Each of a robot's three shelves has a light at its left and right edge, and this part is the window in front of the LEDs, where chair backs strike and wet cloths wipe. The origin is the shelf's middle, at half the window's height. At its foot the shelf's edge follows a squarish oval with half sizes of 243 mm across and 206.5 mm along and an exponent of 3.4, and it leans in by 2° towards the top. The window is 10.6 mm high and open at the bottom; it starts on the flank 120 mm ahead of the middle, runs round the rear corner and ends on the rear edge 150 mm from the centre line. Those are its ends at the top; they splay by 3° towards the bottom. An LED strip 6 mm high is stuck to the inner face, and 12,000 pieces are needed a year.

Left and right windows are mirror images, but a strip that is symmetrical about its half height can simply be turned over. One mould then serves all six places, which counts at 12,000 a year.

The strip is therefore thickest at half height, 2.5 mm on the flank and up to 2.9 mm round the corner, and both faces draw in by about 0.1 mm towards the upper and lower edges. That is the draft, and the mould parts along the middle.

Polycarbonate lets the light through and stands knocks that would crack acrylic. The strip is 10.5 mm high, which leaves 0.1 mm for glue in the window, and it stops short at each end, by 0.5 mm at the top and, as the window splays, by 1.1 mm at the bottom. Its outer face follows the shelf's outline, but a strip that can be turned over cannot lean in with the shelf's edge: along the top of the window it stands out by about 0.25 mm, and a sharp edge there would catch a cloth. Its outer edges are therefore rounded by 0.5 mm, twice as much as stands out, and those at the ends by 1 mm, so that the rounds run into each other at the corners.

The part in CadQuery (millimetres):

```python
"""Edge diffuser."""

import math
import cadquery as cq

THIN_WALL = 2.5
SEAM = 0.4
GLUE_GAP = 0.1
FAR = 600
SHELF_A = 243
SHELF_B = 206.5
SHELF_N = 3.4
LIGHT_FROM, LIGHT_END, LIGHT_H = -120, 150, 10.6  # from this y round the rear corner to this x
EDGE_R, END_R = 0.5, 1  # round the outer edges, along the strip and at its ends, so that no cloth catches


def arch(w, h, n, z):
    """Half a squarish oval from (w, 0) over (0, h) to (-w, 0)."""
    spans, points = 24, []
    for k in range(spans + 1):
        c, s = math.cos(k * math.pi / spans), abs(math.sin(k * math.pi / spans))
        r = (abs(c) ** n + s ** n) ** (-1 / n)
        points.append(cq.Vector(w * r * c, h * r * s, z))
    ways = [cq.Vector(0, way * h * math.pi / spans, 0) for way in (1, -1)]
    return cq.Edge.makeSpline(points, tangents=ways, parameters=list(range(spans + 1)), scale=False)


def oval(w, h, n, z):
    """A squarish oval of half sizes w and h."""
    return cq.Wire.assembleEdges([arch(w, way * h, n, z) for way in (1, -1)])


def light_span(z, less):
    """The plan of an edge light's room: its front end is cut along x, its rear end along y."""
    return cq.Wire.makePolygon(
        [
            cq.Vector(x, y, z)
            for x, y in [
                (100, LIGHT_FROM + less),
                (FAR, LIGHT_FROM + less),
                (FAR, FAR),
                (LIGHT_END + less, FAR),
                (LIGHT_END + less, 0),
                (100, 0),
            ]
        ],
        close=True,
    )


def waisted(less, half, lean):
    """The upper half of the shelf's outline with draft up and down from z = 0."""
    return cq.Solid.makeLoft(
        [
            oval(SHELF_A - less - lean * z / half, SHELF_B - less - lean * z / half, SHELF_N, z)
            for z in (0, half)
        ],
        True,
    )


def outer_edges(body, low, high):
    """The outer face's edges with their middles between two heights, but for the seam at y = 0."""

    def is_outer(edge):
        spot = edge.positionAt(0.5)
        return (
            low < spot.z < high
            and abs(spot.y) > 1
            and abs(spot.x / SHELF_A) ** SHELF_N + abs(spot.y / SHELF_B) ** SHELF_N > 0.99
        )

    return body.edges().filter(is_outer)


half = (LIGHT_H - GLUE_GAP) / 2
diffuser = (
    cq.Workplane(obj=waisted(0, half, 0.1))
    .cut(cq.Workplane(obj=waisted(THIN_WALL, half + 1, -0.1)))
    .intersect(cq.Workplane(obj=cq.Solid.makeLoft([light_span(z, SEAM + z / 50) for z in (0, 9)], True)))
)
diffuser = outer_edges(diffuser, 1, half - 1).fillet(END_R)
diffuser = outer_edges(diffuser, half - 0.01, half + 0.01).fillet(EDGE_R)  # it runs on round the ends
diffuser = diffuser.mirror("XY", union=True)  # the lower half

result = diffuser
```
